Technicians reach a kiosk's electronics through a rear door, which must lift off without tools once unlocked. Datum: the middle of the opening's sill on the outer face; x across, y up.

- Opening in 1.52 mm sheet: 298 mm wide at the sill, widening evenly to 368 mm at y = 93, then upright to the lintel at y = 392.
- Stops behind the sheet at x = ±122, at sill and lintel, set the door's depth. It must close flush.
- Two hooks, 36 mm wide, will be welded to its inside at x = ±60 and reach 8 mm below the sill.
- Lock: 16 mm barrel with flats 13.5 mm apart, at (0, 372).
- Behind it, a fan of 57 mm bore at (0, 231) blows out, and 52 mm loudspeakers sit at (±100, 231).
- Unlocked, it may lean out by 5° at most and must not slide aside.
- Free room behind the upper corners: 55 mm deep.
- Indoors, IP20; 1,000 a year.

The door has no hinge, so its own edges must guide and catch it. I laser-cut it from 1.52 mm DC01, the thickness of the sheet around it, so that it lies flush against the stops. A 1 mm gap runs all round, but widens to about 4 mm just below each side fold, where the panel is cut back for the bend. Two feet at x = ±122 stand on the sill.

The upright side edges are folded in by 10 mm. They stiffen the panel, and a lean of 2° leads it between the jambs. At the top each fold runs on into a stay, whose nose rises 7 mm above the lintel, 30 mm behind the door's face. The noses catch at a lean of about 4°. In that position the door can rise by about 13 mm, enough to free hooks that reach 8 mm down.

The grille has 49 slots, 3 mm wide at a pitch of 6.5 mm. They are longest, 98 mm, at x = 0 and ±104, before fan and loudspeakers. The lock's hole is 16.4 mm with flats at 13.9 mm, which leaves room for the powder coat.

The model, in build123d:

```python
"""Chest door, built from the middle of the sill on the outer face.

The heights in CHEST_SILL, CHEST_LINTEL, CHEST_OPENING and GRILLE_Y count from the chest's underside, 17 mm below the sill.
"""

import math
from build123d import *

SHEET = 1.52  # 16 gauge steel
HALF = SHEET / 2
BEND_R = 1.6  # inside radius of small bends
SEAM = 1  # round doors and covers
LOCK_DROP = 20  # from the lintel down to the lock
LOCK_D = 16
LOCK_FLAT = 13.5
LOCK_PLAY = 0.4
CHEST_STOP_X = 122
DOOR_FLANGE, DOOR_LEAD = 10, 2  # folded side edges, which lean in by some degrees and lead the door between its jambs
STAY_REACH, STAY_DROP, STAY_NOSE, STAY_ARM, STAY_R = 30, 14, 7, 13, 2  # from the door's outer face and the lintel
CHEST_SILL, CHEST_LINTEL = 17, 409
CHEST_OPENING = [(149, CHEST_SILL, 4), (184, 110, 10), (184, CHEST_LINTEL, 1)]
GRILLE_Y, GRILLE_COUNT, GRILLE_PITCH, GRILLE_SLOT = 248, 49, 6.5, 3
GRILLE_LONG, GRILLE_SHORT, GRILLE_LOBE = 98, 56, 16  # slot lengths, and slots to a lobe


def tan(degrees):
    return math.tan(math.radians(degrees))


def pair(x, y=0):
    return [(-x, y), (x, y)]


def inset_corners(corners, inset):
    """All corners of a symmetric outline, moved in by inset, with their radii."""
    whole = corners + [(-x, y, r) for x, y, r in corners[::-1] if x]
    moved = []
    for before, (x, y, r), after in zip(whole[-1:] + whole, whole, whole[1:] + whole[:1]):
        a = Vector(before[1] - y, x - before[0]).normalized()
        b = Vector(y - after[1], after[0] - x).normalized()
        shift = (a + b) * (inset / (1 + a.dot(b)))
        moved.append((x + shift.X, y + shift.Y, max(r - inset, min(r, 3))))
    return moved


def figure(corners, inset=0):
    """A symmetric outline with rounded corners."""
    moved = inset_corners(corners, inset)
    with BuildSketch() as outline:
        with BuildLine():
            FilletPolyline([c[:2] for c in moved], radius=[c[2] for c in moved], close=True)
        make_face()
    return outline.sketch


def folded(*points, radius=BEND_R):
    """The section of bent sheet whose middle runs through the points."""
    with BuildSketch() as section:
        with BuildLine():
            FilletPolyline(*points, radius=radius + HALF)
        trace(line_width=SHEET)
    return section.sketch


def folded_door(opening, foot_x):
    """A door that stands on two feet on the sill at y = 0. Each folded edge ends in a stay, whose nose catches behind the lintel."""
    sill, (jamb, lintel, _) = opening[0][1], opening[-1]
    height, start, edge = lintel - sill, opening[-2][1] - sill + SEAM, jamb - SEAM - HALF
    top, arm, nose, back = height - SEAM, height - STAY_DROP, height + STAY_NOSE, -STAY_REACH - STAY_ARM
    tip, flat = edge - (1 - back) * tan(DOOR_LEAD), edge - (BEND_R + HALF) * tan(45 + DOOR_LEAD / 2)
    with BuildPart() as door:
        with BuildSketch(Plane.XZ):
            add(folded((-tip, back - 1 - HALF), (-edge, -HALF), (edge, -HALF), (tip, back - 1 - HALF)))
        extrude(amount=-nose)
        with BuildSketch(Plane.YZ) as outline:
            Polygon((start, 0), (start, -DOOR_FLANGE), (arm - STAY_ARM - STAY_REACH, -DOOR_FLANGE), (arm - STAY_ARM, back), (nose, back),
                    (nose, -STAY_REACH), (arm, -STAY_REACH), (arm, -DOOR_FLANGE), (top, -DOOR_FLANGE), (top, 0), align=None)
            fillet(outline.vertices().filter_by_position(Axis.Y, back - 1, -1), STAY_R)
        extrude(amount=jamb, both=True, mode=Mode.INTERSECT)
        with BuildSketch():
            add(figure([(x, y - sill, r) for x, y, r in opening], SEAM))
            Rectangle(2 * flat, 2 * height, mode=Mode.INTERSECT)
            with Locations(pair(foot_x, SEAM)):
                Rectangle(10, 2 * SEAM)
        extrude(amount=-SHEET)
        with BuildSketch(Plane((0, height - LOCK_DROP, 0))):
            Circle((LOCK_D + LOCK_PLAY) / 2)
            Rectangle(LOCK_FLAT + LOCK_PLAY, 2 * LOCK_D, mode=Mode.INTERSECT)
        extrude(amount=-SHEET, mode=Mode.SUBTRACT)
    return door.part


with BuildPart() as door:
    add(folded_door(CHEST_OPENING, CHEST_STOP_X))
    with BuildSketch():
        for k in range(-(GRILLE_COUNT // 2), GRILLE_COUNT // 2 + 1):
            off_crest = abs((k + GRILLE_LOBE / 2) % GRILLE_LOBE - GRILLE_LOBE / 2) / (GRILLE_LOBE / 2)
            with Locations((k * GRILLE_PITCH, GRILLE_Y - CHEST_SILL)):
                SlotOverall(GRILLE_LONG - (GRILLE_LONG - GRILLE_SHORT) * off_crest, GRILLE_SLOT, rotation=90)
    extrude(amount=-SHEET, mode=Mode.SUBTRACT)

result = door.part
```
